In a robot's shoulder this casing holds a motor's stator, carries the brake, and passes about 120 W of heat to the arm. Measure backward from the gear's rear plate, which has a 150 mm spigot 1.5 mm high and eight M4 threads on a 165 mm circle. The stator, 150 mm across, lies at 11 to 46 mm, with windings of 145 mm diameter to 53.5 mm. A 65 mm bearing lies at 55 to 62 mm and must float. The brake seats at 63 mm on a 72 mm pilot, with six M4 clearance holes on a 120 mm circle, at 45°, 90° and 135° to either side of the leads. From behind, a sleeve of 157 mm bore slides over the casing's end, forward to 55 mm. The arm has a 175.6 mm bore at 6 to 24 mm. The casing slides into it with a heat pad of 3 W/mK stuck round it, which is squeezed from 1 mm to 0.8 mm. The leads need a way out rearward, 20 mm wide and midway between two of the plate's threads. The torque is 20 N m; 1200 a year.

Heat and concentricity both ask for one turned piece of 6061. The front is a collar 174 mm across and 28 mm long, which with its pad fills the arm's bore. Over 18 mm of length the pad has 9840 mm², so 120 W at 3 W/mK drops only 120 × 0.0008 / (3 × 0.00984) = 3.3 K. Eight screws pass through the collar's 12 mm wall.

The 150.05 mm bore takes the plate's spigot in front and the bonded stator behind it, up to a small step. So the two line up from a single cut. Behind the collar the outside drops to 156.9 mm for the sleeve.

The rear wall is 7.5 mm thick and 2 mm clear of the windings. It takes the bearing in a 65.03 mm seat, loose enough to float. Its six M4 threads go right through, and a raised boss 1.5 mm high centres the brake. A 20 mm round-ended notch through wall and rim lets the leads out between two screws.

The model, in CadQuery:

```python
"""Large motor casing. Holds the stator and the rotor's rear bearing, and carries the brake.

The rear face of the gear's plate, from which the brief measures, is at z = -68; backward is -z. The leads get out at -X.
"""

import cadquery as cq

body_len = 68
in_z = -60.5
neck = 15  # of the rotor shaft, for the input bearing that a component set lacks
# motor, stacked and wound to order for 96 V
stator_d, stack, winding = 150, 35, 7.5
casing_d, collar_d, casing_t = 157, 174, 28
casing_pcd, casing_n = 165, 8
lead_notch = 20
brake_pcd, brake_m = 120, 4
bearing_d, boss_d = 65, 72

BRAKE_SCREWS = 2
SINK_SCREWS = 4
BRAKE_START = 90
SINK_START = 45
PLAY = 0.03
LINK_PLAY = 0.1
BOND = 0.05
SPIGOT = 1.5
BEARING_W = 7
ROTOR_COLLAR = 1.5

rotor_z = in_z - neck - ROTOR_COLLAR  # front end of the rotor
stack_z = rotor_z - 2 - stack  # rear end of the laminations
wall_z = stack_z - winding - 2  # inside of the casing's rear wall
brake_z = wall_z - BEARING_W - 0.5

CLEAR = 4.5  # M4

# (radius, z) corners of the turned profile, with its chamfers
front, back = -body_len, -body_len - casing_t
stator_r = (stator_d + BOND) / 2
collar_r = collar_d / 2
outside_r = (casing_d - LINK_PLAY) / 2
boss_r = (boss_d - PLAY) / 2
bearing_r = (bearing_d + PLAY) / 2
shoulder_r = (bearing_d - 4) / 2
winding_r = (stator_d - 3) / 2
casing_profile = [
    (stator_r, front - 0.5),
    (stator_r + 0.5, front),
    (collar_r - 0.3, front),
    (collar_r, front - 0.3),
    (collar_r, back + 0.3),
    (collar_r - 0.3, back),
    (outside_r, back),
    (outside_r, brake_z + 0.5),
    (outside_r - 0.5, brake_z),
    (boss_r, brake_z),
    (boss_r, brake_z - SPIGOT + 0.4),
    (boss_r - 0.4, brake_z - SPIGOT),
    (shoulder_r, brake_z - SPIGOT),
    (shoulder_r, wall_z - BEARING_W),
    (bearing_r, wall_z - BEARING_W),
    (bearing_r, wall_z - 0.5),
    (bearing_r + 0.5, wall_z),
    (winding_r, wall_z),
    (winding_r, stack_z),
    (stator_r, stack_z),
]

casing = cq.Workplane("XZ").polyline(casing_profile).close().revolve(360, (0, 0, 0), (0, 1, 0))

casing_holes = (
    cq.Workplane("XY", origin=(0, 0, back))
    .polarArray(casing_pcd / 2, 180 / casing_n, 360, casing_n)
    .circle(CLEAR / 2)
    .extrude(casing_t)
)

brake_holes = (
    cq.Workplane("XY", origin=(0, 0, brake_z))
    .polarArray(brake_pcd / 2, BRAKE_START, 360, BRAKE_SCREWS)
    .circle(brake_m / 2)
    .extrude(wall_z - brake_z)
)

# The encoder housing's screws pass through the brake into the casing.
sink_holes = (
    cq.Workplane("XY", origin=(0, 0, brake_z))
    .polarArray(brake_pcd / 2, SINK_START, 360, SINK_SCREWS)
    .circle(brake_m / 2)
    .extrude(wall_z - brake_z)
)

# A round-ended slot along -X, from the radius inner out through the wall.
inner = stator_d / 2 - lead_notch / 2 - 1
casing_notch = (
    cq.Workplane("XY", origin=(-(inner + 30), 0, brake_z))
    .slot2D(60, lead_notch)
    .extrude(stack_z - 0.5 - brake_z)
)

result = casing.cut(casing_holes).cut(brake_holes).cut(sink_holes).cut(casing_notch)
```
